- Datum: the shaft's lower end, z=0, on its axis.
- Purpose: carries torque from a micro servo's last gear to the user's horn.
- Gear: hardened steel, bore 3.5 mm, z 0 to 2.5, pressed on from below.
- Bearing: plain ABS bore, 5.0 mm, z 2.7 to 5.6, greased, 83 rpm.
- Sensor shaft: hardened, 1.2 mm, tapering to 0.9 mm over its last 0.6 mm. It enters from below, ends at z 3.0, turns with this part and takes its thrust.
- Horn: 20-tooth spline, 4.9 mm across, hub 2.7 mm deep, clear of the housing top at z 5.6. Its M2.5 screw enters up to 4 mm.
- Loads: 0.24 N·m at stall, 59 N at the bearing, 30 N push from above.
- Nothing above z 12.
- 200,000 a year, indoor use.

Gear seat, journal, spline, thread and socket share one axis, so the shaft is one turned piece. Brass C360 cuts quickly, runs well in greased plastic and is soft enough for its knurl to flatten in the hard gear.

The seat is 3.6 mm over the crests, 0.1 mm larger than the gear's bore. The gear stops against the 4.95 mm journal, which runs up to z 6.3, through the whole bearing. A 4.1 mm neck follows, just under the spline's 4.2 mm root, so the rolled teeth end in the open. The spline fills the last 2.7 mm, to z 10.

The M2.5 thread leaves a 0.8 mm wall in the neck. At 0.24 N·m the shear there is about 21 MPa. The drill's point stops about 1 mm above the lower socket, so the thrust meets solid metal. That socket is 3.0 mm deep, its first 2.5 mm reamed to 1.185 mm, a press fit on the 1.2 mm shaft.

The model, in build123d:

```python
"""Output shaft."""

import math
from collections import namedtuple
from build123d import *

LEAD_IN = 0.2
BREAK = 0.1
Gear = namedtuple("Gear", "module teeth shift tip_d length backlash")
BACKLASH = 0.035
OUTPUT_GEAR = Gear(0.25, 37, -0.5, 9.5, 2.5, BACKLASH)
GEAR_BORE, KNURL_TIGHT = 3.5, 0.1  # over the crests of the knurl
RUNNING = 0.05
TIGHT = 0.015
SPLINE_TEETH, SPLINE_D, SPLINE_ROOT, SPLINE_LAND, SPLINE_L, SPLINE_CHAMFER = 20, 4.9, 4.2, 0.12, 2.7, 0.4
SHAFT_L, NECK_D, JOURNAL_BORE, JOURNAL_L = 10.0, 4.1, 5.0, 3.8
JOURNAL_D = JOURNAL_BORE - RUNNING
HORN_THREAD, HORN_PITCH, HORN_DEPTH, HORN_DRILL_DEPTH, HORN_MOUTH = 2.5, 0.45, 4.0, 5.4, 3.1  # M2.5 horn screw
DRILL_POINT = 118.0
REAM_STOCK, REAM_ROOM = 0.1, 0.5  # a reamed hole is drilled smaller, and deeper if blind
SENSOR_D = 1.2
SOCKET_D = SENSOR_D - TIGHT
SOCKET_L = 3.0
LOW, HIGH = (Align.CENTER, Align.CENTER, Align.MIN), (Align.CENTER, Align.CENTER, Align.MAX)


def level(z):
    return Plane.XY.offset(z)


def lean(height, angle):
    return height * math.tan(math.radians(angle))


def drill_point(diameter):
    return lean(diameter / 2, 90 - DRILL_POINT / 2)


def spline_section():
    """The corners of the output spline: V teeth with a land at tip and root."""
    pitch = 360 / SPLINE_TEETH
    tip, root = (math.degrees(SPLINE_LAND / diameter) for diameter in (SPLINE_D, SPLINE_ROOT))
    tooth = [(SPLINE_D, -tip), (SPLINE_D, tip), (SPLINE_ROOT, pitch / 2 - root), (SPLINE_ROOT, pitch / 2 + root)]
    return [tuple(Vector(diameter / 2, 0).rotate(Axis.Z, k * pitch + angle))[:2] for k in range(SPLINE_TEETH) for diameter, angle in tooth]


def shaft_outside():
    """The output shaft's outline, as (radius, height): the gear's knurled seat, journal, neck and spline."""
    seat_r, journal_r, spline_r = (GEAR_BORE + KNURL_TIGHT) / 2, JOURNAL_D / 2, SPLINE_D / 2
    neck_z, spline_z = OUTPUT_GEAR.length + JOURNAL_L, SHAFT_L - SPLINE_L
    return [(seat_r - LEAD_IN, 0), (seat_r, LEAD_IN), (seat_r, OUTPUT_GEAR.length), (journal_r, OUTPUT_GEAR.length),
            (journal_r, neck_z - BREAK), (journal_r - BREAK, neck_z), (NECK_D / 2, neck_z), (NECK_D / 2, spline_z),
            (spline_r, spline_z + SPLINE_CHAMFER), (spline_r, SHAFT_L - SPLINE_CHAMFER), (NECK_D / 2, SHAFT_L)]


core_r = (HORN_THREAD - HORN_PITCH) / 2
with BuildPart() as shaft:
    with BuildSketch(Plane.XZ):
        Polygon((0, 0), *shaft_outside(), (0, SHAFT_L), align=None)
    revolve()
    with BuildSketch(level(SHAFT_L)):
        Circle(SPLINE_D)
        Polygon(*spline_section(), align=None, mode=Mode.SUBTRACT)
    extrude(amount=-SPLINE_L, mode=Mode.SUBTRACT)
    # Thread for the horn screw
    with Locations((0, 0, SHAFT_L)):
        CounterSinkHole(HORN_THREAD / 2, HORN_MOUTH / 2, HORN_DEPTH, 90)
        Hole(core_r, HORN_DRILL_DEPTH)
    with Locations((0, 0, SHAFT_L - HORN_DRILL_DEPTH)):
        Cone(0, core_r, drill_point(2 * core_r), align=HIGH, mode=Mode.SUBTRACT)
    # Socket for the sensor shaft
    Cylinder(SOCKET_D / 2, SOCKET_L - REAM_ROOM, align=LOW, mode=Mode.SUBTRACT)
    Cylinder((SENSOR_D - REAM_STOCK) / 2, SOCKET_L, align=LOW, mode=Mode.SUBTRACT)
    Cone(SOCKET_D / 2 + LEAD_IN, SOCKET_D / 2, LEAD_IN, align=LOW, mode=Mode.SUBTRACT)

result = shaft.part
```
